Behind the rear plate of an electric actuator runs a toothed belt, and this cover keeps fingers and dust out. The builder removes it to fit or tighten the belt. Datum: lower pulley axis on the plate's back; distances run backwards.
- The plate is 89 mm wide and reaches from 45.5 mm below to 152.5 above.
- The belt loop is 36.8 mm wide, round axes at 0 and up to 97 mm above. The lower pulley's flanges are 39 mm across, and its end screw reaches 27.2 mm back.
- Threads in the plate: M5 at (0, 43.5), (±19, 144) and (±19, -21.5), 12 mm deep. Dowels of 4 mm at (±32.5, 32.5) stand out 6 mm.
- Four loose nuts lie flush in the plate, centred 34.8 mm either side and 59 to 62 or 129 to 132 mm up. Their outer edges are 41.3 mm from the centre line. The cover must keep them in, while motor screws stand up to 5 mm out of them with a motor fitted, and 13 mm as delivered without one.
- It may stand 35 mm behind the plate. 250 a year.

A moulded or cast cover needs a tool that 250 a year won't repay, so this one is milled from 6061-T6 and anodised black. It is 85 x 180 x 31 mm with a 2.5 mm wall and back. The pocket is 28.5 mm deep and clears the end screw by 1.3 mm.

The rim's inner edge lies 40 mm from the centre line beside the nuts. It overlaps each by about 1.3 mm and holds it in, while the motor screws end free inside. Four 12 mm bosses grow out of the wall for the outer screws. The fifth screw has a 13 mm pillar between the belt's strands.

Inside corners are 4.2 mm in radius, for an 8 mm cutter at that depth. M5 x 35 screws, sunk 5.4 mm, reach 9.4 mm into the plate. The dowel holes have 0.1 mm of play, so the cover lifts off by hand. The corners are cut off, and each side has two shallow recesses.

The part in build123d (millimetres):

```python
"""Belt cover. The origin is the brief's datum, with y up; z runs forwards, so the cover lies from z = 0 on the plate's back to z = -31."""

import math
from build123d import *

CLEARANCE = {3: 3.4, 4: 4.5, 5: 5.5, 6: 6.6}
EDGE, FINE_EDGE = 0.5, 0.3  # lead-ins and broken edges
DOWEL_D = 4
DOWEL_X = 32.5
DOWEL_SLIP_D = 4.1
DOWEL_DEPTH = 8
COVER_W, COVER_H, COVER_DEPTH, COVER_Y = 85, 180, 31, 60.5
COVER_CUT_X, COVER_CUT_Y, COVER_ROUND = 12, 15, 3
RECESS_PITCH, RECESS_L, RECESS_FLOOR_L, RECESS_DEPTH, RECESS_ROUND = 56, 26, 16, 4, 4.2
COVER_WALL, COVER_INSIDE_R, BOSS_D, PILLAR_D = 2.5, 4.2, 12, 13
COVER_THREAD, COVER_SCREW_X, COVER_TOP_Y, COVER_MIDDLE_Y = 5, 19, 144, 43.5
COVER_LOW_Y = -21.5
COVER_CBORE_D = 9.5
COVER_CBORE_DEPTH = 5.4
COVER_SCREWS = [(0, COVER_MIDDLE_Y)] + [(side * COVER_SCREW_X, y) for y in (COVER_TOP_Y, COVER_LOW_Y) for side in (-1, 1)]
COVER_DOWELS = [(side * DOWEL_X, COVER_Y - RECESS_PITCH / 2) for side in (-1, 1)]


def rear(z):
    """A plane that looks backwards, with the piece's own x."""
    return Plane((0, 0, z), x_dir=(1, 0, 0), z_dir=(0, 0, -1))


def from_rear(points):
    """Points of the piece as they lie on a plane that looks backwards."""
    return [(x, -y) for x, y in points]


def cover_outline():
    """Cut-off corners, and two recesses in each side."""
    x, y = COVER_W / 2, COVER_H / 2
    quarter = [(x, (RECESS_PITCH - RECESS_L) / 2), (x - RECESS_DEPTH, (RECESS_PITCH - RECESS_FLOOR_L) / 2),
               (x - RECESS_DEPTH, (RECESS_PITCH + RECESS_FLOOR_L) / 2), (x, (RECESS_PITCH + RECESS_L) / 2),
               (x, y - COVER_CUT_Y), (x - COVER_CUT_X, y)]
    side = [(u, -v) for u, v in quarter[::-1]] + quarter
    with BuildSketch() as sketch:
        with Locations((0, COVER_Y)):
            Polygon(*side, *[(-u, -v) for u, v in side], align=None)
        floors = [v for v in sketch.vertices() if abs(abs(v.X) - x + RECESS_DEPTH) < 0.01]
        crests = [v for v in sketch.vertices() if v not in floors]
        fillet(floors, RECESS_ROUND)
        fillet([v for v in sketch.vertices() if any((Vector(v) - Vector(c)).length < 0.01 for c in crests)], COVER_ROUND)
    return sketch.sketch


def cover_room():
    """The belt's room: an even wall, with bosses for the screws and dowels"""
    with BuildSketch() as sketch:
        add(cover_outline())
        offset(amount=-COVER_WALL)
        for u, v in COVER_SCREWS[1:]:
            with Locations((u, v + math.copysign(BOSS_D, v))):
                SlotCenterToCenter(2 * BOSS_D, BOSS_D, rotation=90, mode=Mode.SUBTRACT)
        for u, v in COVER_DOWELS:
            with Locations((u + math.copysign(BOSS_D, u), v)):
                SlotCenterToCenter(2 * BOSS_D, 2 * DOWEL_D, mode=Mode.SUBTRACT)
        offset(amount=-COVER_INSIDE_R)
        offset(amount=COVER_INSIDE_R)
        with Locations(COVER_SCREWS[0]):
            Circle(PILLAR_D / 2, mode=Mode.SUBTRACT)
    return sketch.sketch


with BuildPart() as cover:
    extrude(cover_outline(), -COVER_DEPTH)
    chamfer(cover.edges().group_by(Axis.Z)[0], EDGE)
    extrude(cover_room(), COVER_WALL - COVER_DEPTH, mode=Mode.SUBTRACT)
    with Locations(rear(-COVER_DEPTH)), Locations(from_rear(COVER_SCREWS)):
        CounterBoreHole(CLEARANCE[COVER_THREAD] / 2, COVER_CBORE_D / 2, COVER_CBORE_DEPTH, COVER_DEPTH)
    with Locations(COVER_DOWELS):
        CounterSinkHole(DOWEL_SLIP_D / 2, DOWEL_D / 2 + FINE_EDGE, DOWEL_DEPTH, 90)

result = cover.part
```
